A propeller must be fixed to a motor whose shaft is plain, without flat or thread. The part to design grips the shaft and carries the propeller.

Lengths are in mm from the part's end nearest the motor.

- Shaft: 4 across, enters by 9.5.
- Driver ring: from 1.5 to 7.5. Its bore narrows from 8.4 to 6.8 over the first 5.
- Propeller: 10 thick, bore 6, against the ring. Then a washer 1.6 thick.
- Nut: M6 x 1, with 11 of thread, against the washer.
- Torque: 0.59 N m at the peak.
- Seen from ahead the propeller turns anticlockwise, and its drag must not loosen the nut.
- The propeller is taken off for transport, and the grip must release without a puller.
- It must run true, at up to 12,000 rpm.
- One on each aircraft, 3,000 a year.

A plain shaft can only be held by friction, so tightening the nut should also close the grip. The part is a slit cone with an M6 stud in one piece. The nut draws it into the driver ring, which squeezes it onto the shaft.

The cone falls from 8.4 to 6.8 mm over 5 mm, about 9° a side, just above the 8.5° below which friction of 0.15 would lock it. That margin is thin, so the release is to be tested. With that friction it presses on the shaft with some 3.15 times the nut's pull. Then about 630 N is enough for 0.59 N m.

A slit 0.8 mm wide and 9 mm long lets it close. The wall over the bore is only 1 mm at the stud, with 14 mm² left beside the slit. A pull of 1,000 N gives 71 MPa there, so it is turned from 7075-T6. The bore ends at 10.5 mm and the thread starts at 15.5 mm, so the two never weaken the same section. The stud ends at 28.5 mm and reaches 9.4 mm into the nut. Its right-hand thread is tightened by the drag.

The model, in CadQuery:

```python
"""Collet. The slit cone closes on the motor's 4 mm shaft as the nut draws it into the driver."""

import cadquery as cq

DRILL_POINT = 0.3  # length of a 118 degree point, in diameters
LEAD_IN = 0.4  # chamfer at the bore's mouth
SHAFT_D = 4
SHAFT_END = 49
COLLET_Z, COLLET_D, COLLET_LAND, COLLET_NECK, COLLET_SLIT = 39.5, 8.4, 1.5, 6.8, (0.8, 9)
STUD_D = 6
STUD_END = 68
STUD_CHAMFER = 0.7
CONE_L = 5
COLLET_L, COLLET_BORE = STUD_END - COLLET_Z, SHAFT_END - COLLET_Z + 1


def collet_outline():
    """Radius and height, from the stud's end to the mouth."""
    r, cone = STUD_D / 2, COLLET_LAND + CONE_L
    return [
        (r - STUD_CHAMFER, COLLET_L),
        (r, COLLET_L - STUD_CHAMFER),
        (r, cone + (COLLET_NECK - STUD_D) / 2),
        (COLLET_NECK / 2, cone),
        (COLLET_D / 2, COLLET_LAND),
        (COLLET_D / 2, 0),
    ]


def bore_outline():
    """Radius and height, from the mouth to the drill's point."""
    r, tip = SHAFT_D / 2, COLLET_BORE + DRILL_POINT * SHAFT_D
    return [(r + LEAD_IN, 0), (r, LEAD_IN), (r, COLLET_BORE), (0.005, tip), (0, tip)]


collet = (
    cq.Workplane("XZ")
    .polyline([*collet_outline(), *bore_outline(), (0, COLLET_L)])
    .close()
    .revolve(360, (0, 0), (0, 1))
)
slit = cq.Workplane("XY").box(2 * COLLET_D, *COLLET_SLIT, centered=(True, True, False))

result = collet.cut(slit)
```
